Five sprung posts hold a coating head against its carriage, and each needs an end piece for its spring. We use 300 a year.

The post is 8 mm across, with an M5 thread in its end. It comes through the carriage and through a hardened ring that lies on the carriage's back: bore 8.1, outside 14, 1 mm thick. The post ends 0.1 mm beyond the ring. On the ring stands a wave spring, 10.5 mm inside and 13.5 mm outside, which gives the wanted 40 N when squeezed to 2.2 mm. The head may lift off the carriage by 0.1 mm at most, however hard it is pushed.

The worst push is 140 N at the coating edge, 191 mm below the line about which the head tips. The two lower posts, 91 mm from that line, then each pull with 140 x 191 / (2 x 91) = 147 N. Round each post there is room for 15 mm across and 16 mm behind the carriage. Solvent vapour gets there.

One stepped disc sets the spring's force and also limits the lift. It is turned from 303 bar in one holding, tumbled and passivated.

The step is 10 mm across and 2.1 mm long, and stands on the post's end. With the 0.1 mm below it, the flange holds the spring at 2.2 mm, so no adjusting is needed. The step also centres the spring, with 0.25 mm of play all round.

The step is wider than the ring's 8.1 mm bore. When the head has lifted 0.1 mm, the step meets the ring and takes any further pull. The contact is about 27 mm², so 147 N gives 147 / 27 = 5.4 MPa.

The flange is 14 mm across, which covers the 13.5 mm spring, and 1.5 mm thick. A 5.5 mm hole passes the M5 screw into the post.

The part in OpenSCAD (millimetres):

```openscad
// Keeper cap.

$fn = 96;

KEEPER_STEP_D = 10;
KEEPER_CAP = [14, 1.5];
KEEPER_PLAY = 0.1;
WAVE_WASHER_H = 2.2;
CLEARANCE = 5.5;  // M5
KEEPER_CAP_H = WAVE_WASHER_H - KEEPER_PLAY + KEEPER_CAP[1];
eps = 0.01;

across = KEEPER_CAP[0];
high = KEEPER_CAP[1];

difference() {
    union() {
        cylinder(d = KEEPER_STEP_D, h = KEEPER_CAP_H);
        translate([0, 0, KEEPER_CAP_H - high])
            cylinder(d = across, h = high);
    }
    translate([0, 0, -eps])
        cylinder(d = CLEARANCE, h = KEEPER_CAP_H + 2 * eps);
}
```
